Design the gripping end of a robot's vacuum gripper: a bellows cup with a 10 mm lip. We need 50,000 a year.

Datum is the holder's flat face, 10 mm across, axis down. A hollow screw threads into an M4 hole at its centre. Below the face the screw has a shoulder 5 mm across and 3 mm long, then a 6 mm head. It enters from the lip side and must hold the cup airtight. The lip may lie up to 18 mm below the datum, with 14 mm of room across.

At -60 kPa the cup lifts 120 g from a level face and must raise it by 2 mm. It also takes up 3 mm of height and 10 degrees of tilt, then springs back on venting. The parts carry mineral oil, and their static charge must drain to the screw. Keep it under 1 g.

Oil and static together point to conductive nitrile, here 60 Shore A. One compression moulding gives an airtight body of about 0.7 g.

The screw settles the top. A 3.4 mm web over its 3 mm shoulder is squeezed by 0.4 mm and acts as the gasket. The 4.2 mm hole passes the thread and grips the shoulder. The head passes two 6.3 mm throats and turns in a 6.6 mm pocket.

A lip cone alone gives about 1.2 mm of travel, so two 10.6 mm ridges, 5 mm apart, add some 2.7 mm each. The flanks are 0.8 mm thick to fill in the mould, and five softer rings of 0.48 to 0.6 mm at the waists and crests do the bending.

The lip thins to 0.25 mm only along its 20 degree sealing face, so its edge follows the work while its root holds shape. The loaded rise needs a test. With 120 g hanging from it the lip can't be counted on to lie flat, so only the ridges raise the load. The 3 mm of pressing would use all of one ridge's 2.7 mm, and the whole 2 mm would be lacking; two ridges give 5.4 mm and leave 2.4 mm after pressing. To make room for the second, the neck is only 4.3 mm high. The cup is 17.5 mm high, which leaves 0.5 mm below the limit for moulding tolerance, and the pocket is 2.9 mm deep for the screw's head.

The part in CadQuery (millimetres):

```python
"""Cup. Z runs up from the lip's edge at 0 to the holder's face, the brief's datum, at 17.5."""

from math import cos, radians, sin, tan
import cadquery as cq

HEIGHT = 17.5
NECK_D = 9.7
NECK_H = 4.3
TOP_R = 1
FOOT_R = 0.5
FOOT_ANGLE = 35  # underside of the neck, from level like all slopes
RIDGE_D = 10.6
RIDGE_Z = 4.9
UPPER_RIDGE_Z = 9.9  # a second, equal ridge raises the load after 3 mm of pressing
CREST_R = 1
FOLD_ANGLE = 45
UPPER_WAIST_R = 0.8
LOWER_WAIST_R = 1.2  # also between the ridges
WALL = 0.8
GROOVE_D = 9.4  # inside the crest
GROOVE_R = 0.3
GROOVE_ANGLE = 25
THROAT_D = 6.3  # passes the screw's head, and stretches by just under half to strip off the core
HINGE_BLEND_R = 1
LIP_D = 10
LIP_ANGLE = 52
LIP_EDGE = 0.25
SEAL_ANGLE = 20  # the lip thins to its edge only along this sealing face
SEAL_BLEND_R = 1
SCREW_SHOULDER_H = 3
HOLE_D = 4.2
HOLE_LAND = 1.2  # this land seals on the screw's shoulder
HOLE_EDGE_R = 0.1
BORE_D = 4.6  # takes the shoulder, and leads it into the land at 45 degrees
SQUEEZE = 0.4  # presses the seat on with 7 N when the shoulder meets the holder
WEB = SCREW_SHOULDER_H + SQUEEZE
POCKET_D = 6.6  # the screw's head turns clear of the wall and bears on the flat only
POCKET_R = 0.3
SEAM_R = 0.04
NECK_SEAM_Z = 16.4


def crossing(a, a_angle, b, b_angle):
    """Where two cones meet, each given by a point (radius, height) and its slope."""
    a_rise, b_rise = tan(radians(a_angle)), tan(radians(b_angle))
    r = (b[1] - a[1] + a_rise * a[0] - b_rise * b[0]) / (a_rise - b_rise)
    return r, a[1] + a_rise * (r - a[0])


def behind(point, angle):
    """A point of the cone that lies one wall inside the given cone."""
    return point[0] - WALL / sin(radians(angle)), point[1]


def on_cone(point, angle, diameter):
    """Where the cone through this point, with this slope, has the given diameter."""
    return diameter / 2, point[1] + (diameter / 2 - point[0]) * tan(radians(angle))


def raised(point):
    """The upper ridge's match for a point of the lower ridge."""
    return point[0], point[1] + UPPER_RIDGE_Z - RIDGE_Z


RIM = (LIP_D / 2, LIP_EDGE * cos(radians(LIP_ANGLE)))
CREST = (RIDGE_D / 2 - CREST_R + CREST_R / sin(radians(FOLD_ANGLE)), RIDGE_Z)
UPPER_CREST = raised(CREST)
FOOT = (NECK_D / 2, HEIGHT - NECK_H)
SHOULDER = (NECK_D / 2, HEIGHT)
LOWER_WAIST = crossing(CREST, FOLD_ANGLE, RIM, -LIP_ANGLE)
MIDDLE_WAIST = crossing(CREST, -FOLD_ANGLE, UPPER_CREST, FOLD_ANGLE)
UPPER_WAIST = crossing(UPPER_CREST, -FOLD_ANGLE, FOOT, FOOT_ANGLE)
MOUTH = (HOLE_D / 2, HEIGHT)
LAND_END = (HOLE_D / 2, HEIGHT - HOLE_LAND)
LEAD_IN = (BORE_D / 2, HEIGHT - HOLE_LAND - (BORE_D - HOLE_D) / 2)
HEAD_SEAT = (BORE_D / 2, HEIGHT - WEB)
POCKET_TOP = (POCKET_D / 2, HEIGHT - WEB)
INNER_CREST = behind(CREST, FOLD_ANGLE)
POCKET_MOUTH = on_cone(raised(INNER_CREST), -FOLD_ANGLE, POCKET_D)
GROOVE = (GROOVE_D / 2 - GROOVE_R + GROOVE_R / sin(radians(GROOVE_ANGLE)), RIDGE_Z)
GROOVE_TOP = crossing(INNER_CREST, -FOLD_ANGLE, GROOVE, -GROOVE_ANGLE)
GROOVE_BOTTOM = crossing(INNER_CREST, FOLD_ANGLE, GROOVE, GROOVE_ANGLE)
UPPER_THROAT_TOP = on_cone(raised(INNER_CREST), FOLD_ANGLE, THROAT_D)
UPPER_THROAT_BOTTOM = on_cone(INNER_CREST, -FOLD_ANGLE, THROAT_D)
THROAT_TOP = on_cone(INNER_CREST, FOLD_ANGLE, THROAT_D)
THROAT_BOTTOM = on_cone(behind(RIM, LIP_ANGLE), -LIP_ANGLE, THROAT_D)
SEALING_EDGE = (LIP_D / 2 - LIP_EDGE * sin(radians(LIP_ANGLE)), 0)
SEAL_ROOT = crossing(THROAT_BOTTOM, -LIP_ANGLE, SEALING_EDGE, -SEAL_ANGLE)

blends = {
    LOWER_WAIST: LOWER_WAIST_R,
    CREST: CREST_R,
    MIDDLE_WAIST: LOWER_WAIST_R,
    UPPER_CREST: CREST_R,
    UPPER_WAIST: UPPER_WAIST_R,
    FOOT: FOOT_R,
    SHOULDER: TOP_R,
    MOUTH: HOLE_EDGE_R,
    POCKET_TOP: POCKET_R,
    POCKET_MOUTH: HINGE_BLEND_R,
    raised(GROOVE_TOP): HINGE_BLEND_R,
    raised(GROOVE): GROOVE_R,
    raised(GROOVE_BOTTOM): HINGE_BLEND_R,
    UPPER_THROAT_TOP: HINGE_BLEND_R,
    UPPER_THROAT_BOTTOM: HINGE_BLEND_R,
    GROOVE_TOP: HINGE_BLEND_R,
    GROOVE: GROOVE_R,
    GROOVE_BOTTOM: HINGE_BLEND_R,
    THROAT_TOP: HINGE_BLEND_R,
    THROAT_BOTTOM: HINGE_BLEND_R,
    SEAL_ROOT: SEAL_BLEND_R,
}
section = cq.Sketch().polygon([
    RIM, LOWER_WAIST, CREST, MIDDLE_WAIST, UPPER_CREST, UPPER_WAIST, FOOT, SHOULDER,
    MOUTH, LAND_END, LEAD_IN, HEAD_SEAT, POCKET_TOP, POCKET_MOUTH,
    raised(GROOVE_TOP), raised(GROOVE), raised(GROOVE_BOTTOM),
    UPPER_THROAT_TOP, UPPER_THROAT_BOTTOM,
    GROOVE_TOP, GROOVE, GROOVE_BOTTOM, THROAT_TOP, THROAT_BOTTOM,
    SEAL_ROOT, SEALING_EDGE, RIM,
])
for corner, radius in blends.items():
    nearest = cq.selectors.NearestToPointSelector((*corner, 0))
    section = section.reset().vertices(nearest).fillet(radius)
section = (
    section.reset()
    .push([(NECK_D / 2, NECK_SEAM_Z), (RIDGE_D / 2, UPPER_RIDGE_Z), (RIDGE_D / 2, RIDGE_Z)])
    .circle(SEAM_R)
    .reset()
    .clean()
)

result = cq.Workplane("XZ").placeSketch(section).revolve(360, (0, 0, 0), (0, 1, 0))
```
